A gearhead drives a parallel 15 mm shaft through a short toothed belt. One part must carry the gearhead, support the shaft and let the belt be tensioned.

Datum: the shaft's axis, and the face that the gearhead sits on.
- Gearhead axis 95 mm above, adjustable 1.5 mm up and down; pilot 60 mm, four M5 on an 80 mm circle at 45°.
- Gearhead and motor: 4.8 kg, centre 139 mm from the face. Peak belt pull 824 N, on pulleys of 22.3 mm pitch radius.
- Shaft bearing 6002 (32 × 9 mm), fitted from the belt side; pulley bosses begin 14.5 mm from the datum face.
- Support: a vertical face 56 mm behind the axis, from 1 to 90 mm below it, with M6 screws arriving at 20 and 55 mm below, 6.25 mm from the datum face toward the belt.
- A tensioning block on the gearhead face: two M5, 24 mm apart, centred 14 mm forward and 44 mm up.
- A frame rail 153 mm above.
- 40 a year.

Shaft bearing and gearhead sit in one plate, so the belt's pull closes inside it. The drive's torque does reach the support: 824 × 0.0223 = 18.4 N·m at peak. I mill it from aluminium plate; the bearing seat is bored and masked when the plate is anodised.

It is 12.5 mm thick. That holds the 9 mm bearing with a lip behind it, gives the M6 screws an edge to enter, and leaves 2 mm to the pulleys.

For tensioning, the pilot hole is a slot 60 mm wide and 63 mm long, and the four screw holes are slots 5.5 × 8.5 mm. The gearhead slides vertically but stays guided sideways.

The rear edge is straight and stands against the support, with two M6 threads 15 mm deep. The motor and gearhead hang 145 mm from the screws' line and twist this joint with 4.8 × 9.81 × 0.145 = 6.8 N·m, or 195 N at each screw over their 35 mm spacing. The drive's torque tips the plate against the support and changes the pull in each screw by about 18.4 / 0.035 = 526 N. Both are small beside the several kN with which a tightened M6 clamps. The top ends 135 mm above the shaft, 18 mm under the rail.

CAD program (build123d, mm):

```python
"""Motor plate. The gearhead's pilot slides in a slot; a screw in the jack block lifts it to tension the stage belt."""

import math
from collections import namedtuple
from build123d import *

X, Y, Z = Vector(1, 0, 0), Vector(0, 1, 0), Vector(0, 0, 1)
BOTH = (1, -1)
STANDING = (Align.CENTER, Align.CENTER, Align.MIN)
PITCH = {3: 0.5, 4: 0.7, 5: 0.8, 6: 1, 8: 1.25, 10: 1.5, 14: 1, 20: 2.5}
CORE = {3: 2.5, 4: 3.3, 5: 4.2, 6: 5, 8: 6.8, 10: 8.5, 14: 13, 20: 17.5}
CLEAR = {3: 3.4, 4: 4.5, 5: 5.5, 6: 6.6, 8: 9}
PRESS = 0.02
BAND_Y = 606
Bearing = namedtuple("Bearing", "bore split outside width")
B6002 = Bearing(15, 20.4, 32, 9)
PLANETARY_SQ = 70
PLANETARY_PILOT = 60
PLANETARY_CIRCLE = 80
MOTOR_PLATE_T = 12.5
SHAFT_Y = 550
STAGE = 95
STAGE_PLAY = 1.5
JACK_AT = (-14, 44)
JACK_SPAN = 24
Bore = namedtuple("Bore", "at along d depth through thread head sink fit", defaults=(True, 0, None, 0, False))


def plain(at, along, d, depth, through=True):
    return Bore(Vector(at), along, d, depth, through)


def tapped(at, along, m, depth, through=True):
    return Bore(Vector(at), along, m, depth if through else depth + 3 * PITCH[m], through, thread=depth)


def seat(at, along, d, depth, through=False):
    return Bore(Vector(at), along, d, depth, through, sink=d + 1, fit=True)


def bearing_seat(at, along, bearing, thickness):
    return [plain(at, along, bearing.outside - 4, thickness), seat(at, along, bearing.outside - PRESS, bearing.width)]


def at(origin, z=Z, x=None):
    if x is None:
        x = Y if abs(z.X) > 0.9 else X
    return Location(Plane(origin, x_dir=x, z_dir=z))


def polar(r, degrees):
    return r * math.cos(math.radians(degrees)), r * math.sin(math.radians(degrees))


def bolt_circle(d):
    return [polar(d / 2, 45 + 90 * k) for k in range(4)]


def rod(d, length, start=(0, 0, 0), along=Z, mode=Mode.ADD):
    with Locations(at(start, along)):
        Cylinder(d / 2, length, align=STANDING, mode=mode)


def drill(holes):
    for hole in holes:
        rod(hole.d, hole.thread or hole.depth, hole.at, hole.along, Mode.SUBTRACT)
        if hole.thread and not hole.through:
            rod(CORE[hole.d], hole.depth, hole.at, hole.along, Mode.SUBTRACT)
        if hole.head:
            rod(*hole.head, hole.at, hole.along, Mode.SUBTRACT)
        if hole.sink:
            with Locations(at(hole.at, hole.along)):
                Cone(hole.sink / 2, hole.d / 2 - 0.2, (hole.sink - hole.d) / 2 + 0.2, align=STANDING, mode=Mode.SUBTRACT)


def slab(plane, corners, thickness, radius=0, mode=Mode.ADD):
    with BuildSketch(plane) as outline:
        with BuildLine():
            Polyline(*corners, close=True)
        make_face()
        if radius:
            fillet(outline.vertices(), radius)
    extrude(outline.sketch, amount=thickness, dir=plane.z_dir, mode=mode)


def slot(plane, length, width, depth, mode=Mode.SUBTRACT):
    with BuildSketch(plane) as outline:
        SlotOverall(length, width)
    extrude(outline.sketch, amount=depth, mode=mode)


MOTOR_PLATE_SCREW_Z = (-20, -55)
GEARHEAD_SLOTS = [Vector(MOTOR_PLATE_T, y, STAGE + z) for y, z in bolt_circle(PLANETARY_CIRCLE)]
MOTOR_PLATE_HOLES = [*bearing_seat((MOTOR_PLATE_T, 0, 0), -X, B6002, MOTOR_PLATE_T),
                     *(tapped((0, JACK_AT[0] + s * JACK_SPAN / 2, JACK_AT[1]), X, 5, MOTOR_PLATE_T) for s in BOTH),
                     *(tapped((MOTOR_PLATE_T / 2, BAND_Y - SHAFT_Y, z), -Y, 6, 15, False) for z in MOTOR_PLATE_SCREW_Z)]

rear, w = BAND_Y - SHAFT_Y, PLANETARY_SQ / 2 + 3
with BuildPart() as plate:
    slab(Plane.YZ, [(-w, -22), (20, -70), (rear, -70), (rear, 40), (w, STAGE + w + 2), (-w, STAGE + w + 2)], MOTOR_PLATE_T, 5)
    for middle, width in (((MOTOR_PLATE_T, 0, STAGE), PLANETARY_PILOT), *((p, CLEAR[5]) for p in GEARHEAD_SLOTS)):
        slot(Plane(middle, x_dir=Z, z_dir=-X), width + 2 * STAGE_PLAY, width, MOTOR_PLATE_T)
    drill(MOTOR_PLATE_HOLES)

result = plate.part
```
